The owner of a servo motor wants to mark an asset number where it can be read from above once the motor is mounted. The place is the top rim of the front flange, a flat strip that runs from the mounting face to the housing 20 mm behind it. Two round-head grooved pins, 2.5 across with heads of 4.2, go into the rim 10 behind the face and 43 apart. Nothing may project in front of the mounting face. The part is supplied blank, 1,500 a year, and carries no load.

A blank plate with two holes needs no tool, so I cut it by laser from white acrylic sheet, 1.5 thick, on which dark lettering reads well.

It is 19 wide. Centred on the pins, that leaves 0.5 to the mounting face and 0.5 to the housing, so it neither fouls the machine nor bridges the joint. At 51 long it leaves 2.6 of material outside each hole.

The holes are 2.7 for pins of 2.5, so driving the pins does not wedge the acrylic apart, and the 4.2 heads still cover them. Between the heads there is a clear field nearly 39 long for the number.

CAD program (FreeCAD, mm):

```python
"""Tag. The origin is midway between the pins, on the underside, 10 behind the mounting face; X runs toward the housing, Y along the rim and Z up."""

import FreeCAD as App
import Part
from FreeCAD import Vector

TAG = (19, 51, 1.5)
TAG_RIVET_SPAN = 43
TAG_RIVET_D = 2.5

TAG_RIVETS = [(0, TAG_RIVET_SPAN / 2), (0, -TAG_RIVET_SPAN / 2)]

tag = Part.makeBox(*TAG, Vector(-TAG[0] / 2, -TAG[1] / 2, 0))
for x, y in TAG_RIVETS:
    tag = tag.cut(Part.makeCylinder((TAG_RIVET_D + 0.2) / 2, TAG[2] + 2, Vector(x, y, -1)))

result = tag
Part.show(result)
```
